Each limit switch on our tool release cylinder is held to an upright steel plate by two M4 x 25 screws, side by side and 25.4 mm apart. They pass through upright slots, 4.76 mm wide and 26 mm long, so that the fitter can slide the switch to its tripping point and then clamp it.

We need whatever the screws pull against behind the plate. The fitter works from the front and can't get a spanner in there, so it must not turn, and it has to slide along with the switch. The screw ends stand 4.2 mm out of the plate's back. Behind the plate there is 15 mm of free depth. At the lower switch a flange edge lies 10.5 mm below the screws' line.

The switch roller pushes along the slots with less than 10 N. Coolant mist reaches the area. There are two switches on a cylinder, so we need 3,000 a year.

Two loose nuts would spin behind the plate, so I put both threads in one strip. Each screw then stops the strip turning about the other, and the pair slides as one with the switch.

The strip is 4.76 mm thick. The screws stand 4.2 mm out of the plate, so they use six turns of M4 thread and end just inside the back face. That is ample for clamping a switch that is pushed with less than 10 N.

The strip lies across both slots. Over its full 8 mm width it bears on 2.9 mm of plate outside each slot and on the 20.6 mm between them. It leaves 6.5 mm to the flange edge below the lower switch, so there is still room to slide down. It is 36 mm long, with 5.3 mm beyond each screw's centre.

S235 sheet is strong enough here. The outline is laser cut with 2 mm corners, the two holes are drilled and tapped M4, and the strip is blackened against the mist. The same piece serves both switches.

CAD program (CadQuery, mm):

```python
"""Nut strip."""

import cadquery as cq

PLATE_T = 4.76
PLATE_R = 2
STRIP_W, STRIP_L = 8, 36  # tapped strips behind the slots
SWITCH_HOLES_Y = (-4, 21.4)


def strip_blank():
    return (
        cq.Workplane("XY")
        .center(sum(SWITCH_HOLES_Y) / 2, 0)
        .rect(STRIP_L, STRIP_W)
        .extrude(PLATE_T)
        .edges("|Z")
        .fillet(PLATE_R)
    )


strip = strip_blank().cut(
    cq.Workplane("XY")
    .pushPoints([(y, 0) for y in SWITCH_HOLES_Y])
    .circle(4 / 2)
    .extrude(PLATE_T)
)

result = strip
```
